A breaker's electronics live on current transformers, one round each pole's conductor. This piece and a second, identical one close the magnetic ring of such a transformer. Datum: middle of the coil's bore; X along the bore, Y toward the conductor, Z along the conductor.
- The coil is wound before the ring goes in. Its bobbin is 28.2 mm long, with a bore of 4.1 mm (Y) by 12.1 mm (Z) at the narrowest, and flanges up to Y 13.9.
- The conductor runs through the ring in an insulating tube, 28.2 mm wide and 12.1 mm high, centred on Y 20.
- Room in the case: X ±20.
- 630 A at 50 Hz flows in the conductor. The coil has 2,500 turns and must give about 26 V, 15 V for the board and 11 V for its own resistance, without saturating the ring.
- 80,000 pieces a year.

A finished coil cannot be threaded onto a closed ring, so the ring is split into two equal angles. One leg of the first slides through the bobbin, and the second closes the ring from the other side. Both come from one tool.

The angles are stamped from 0.35 mm electrical steel and interlocked in the die into a 12 mm stack, about 34 sheets. Solid iron would heat up through eddy currents at 50 Hz.

The legs are 4 mm wide, which with the stack fits the bobbin's bore and gives 48 mm² of iron. At 26 V the flux density is 26 / (4.44 × 50 × 2,500 × 48 × 10⁻⁶) = 1 T, well below saturation.

The closed window is 28.4 mm wide, 0.2 mm more than bobbin and tube. It is 24.2 mm high: 11.9 mm for the side of the coil and 12.3 mm for the tube. Outside, the ring measures 36.4 mm across, within the 40 mm available.

CAD program (build123d, mm):

```python
"""Transformer core. Two of these angles close the ring.

The origin is the middle of the ring's window, on one face of the stack. The brief's datum, the middle of the coil's bore, lies at (0, -14.1, 6); the axes point the same way.
"""

from build123d import *

CUT = Mode.SUBTRACT
CT_STACK = 12
CT_LEG = 4
CT_WINDOW = 14.2
CT_HEIGHT = 12.1


def outline(corners):
    """A face from corners (x, y), or (x, y, radius), in either order."""
    if sum(a[0] * b[1] - a[1] * b[0] for a, b in zip(corners, corners[1:] + corners[:1])) < 0:
        corners = corners[::-1]
    with BuildSketch(mode=Mode.PRIVATE) as sketch:
        Polygon(*[c[:2] for c in corners], align=None)
        for x, y, *radius in corners:
            if radius:
                fillet(sketch.vertices().sort_by_distance((x, y, 0))[0], radius[0])
    return sketch.face()


def plate(face, thickness, *holes):
    """A flat piece; holes are (diameter, points)."""
    with BuildPart() as piece:
        with BuildSketch():
            add(face)
            for d, points in holes:
                with Locations(*points):
                    Circle(d / 2, mode=CUT)
        extrude(amount=thickness)
    return piece.part


x, y = CT_WINDOW + CT_LEG, CT_HEIGHT + CT_LEG

result = plate(outline([(-x, -y, 2), (CT_WINDOW, -y), (CT_WINDOW, -CT_HEIGHT), (-CT_WINDOW, -CT_HEIGHT), (-CT_WINDOW, y), (-x, y, 2)]), CT_STACK)
```
